In a rover's suspension, each leg of a bogie hangs between two steel plates with a gap of 11.2 mm on either side, and a spacer has to fill that gap at every bolt: 32 a year. The bolts are M4 on a 20 mm square, and each passes through the middle of a 5 mm wide slot that runs along the leg's face. When a wheel hits a bump, a single spacer can be pressed with 1.2 kN; the ground is dry and sandy.

Length and bore follow from the gap and the bolt: 11.2 mm and 4.5 mm. What I can choose is the outside, and the slot decides it. The spacer must bear on the lips to both sides of the 5 mm opening.

At 12 mm outside, about 55 mm² rest on the lips. A 1.2 kN bump presses them with 22 MPa, roughly half of what PETG yields at. At 8 mm only about 13 mm² would remain, and the plastic would crush. Neighbours on the 20 mm pitch still have 8 mm between them.

Metal would creep less under the bolts, but 32 rings of this size print in one batch and weigh little. They are printed solid and upright, so the load presses the layers together. The bolts should be checked after the first drives, since PETG settles.

The bolts must be tightened gently. The usual 3 N m would draw an M4 to about 4 kN, which is 73 MPa on the lips and crushes the plastic. With 0.5 N m beyond what it takes to run the lock nut down, a bolt pulls about 0.6 kN, or 11 MPa. Even with the whole bump on top, that makes 33 MPa, still below yield.

CAD program (CadQuery, mm):

```python
"""Bogie spacer."""

import cadquery as cq

PROFILE = 20
HOUSING_T = 10
FORK = PROFILE / 2 + HOUSING_T + 1.2  # from the leg's middle to a plate; at the bogie's pivot the plates also span the bearings, with 0.2 of play on each side
CLEAR = {2: 2.4, 3: 3.4, 4: 4.5, 5: 5.5, 6: 6.6, 8: 8.5}

HALF = PROFILE / 2
bore = CLEAR[4]
d = 12
width = FORK - HALF

result = cq.Workplane("XY").circle(d / 2).circle(bore / 2).extrude(width)
```
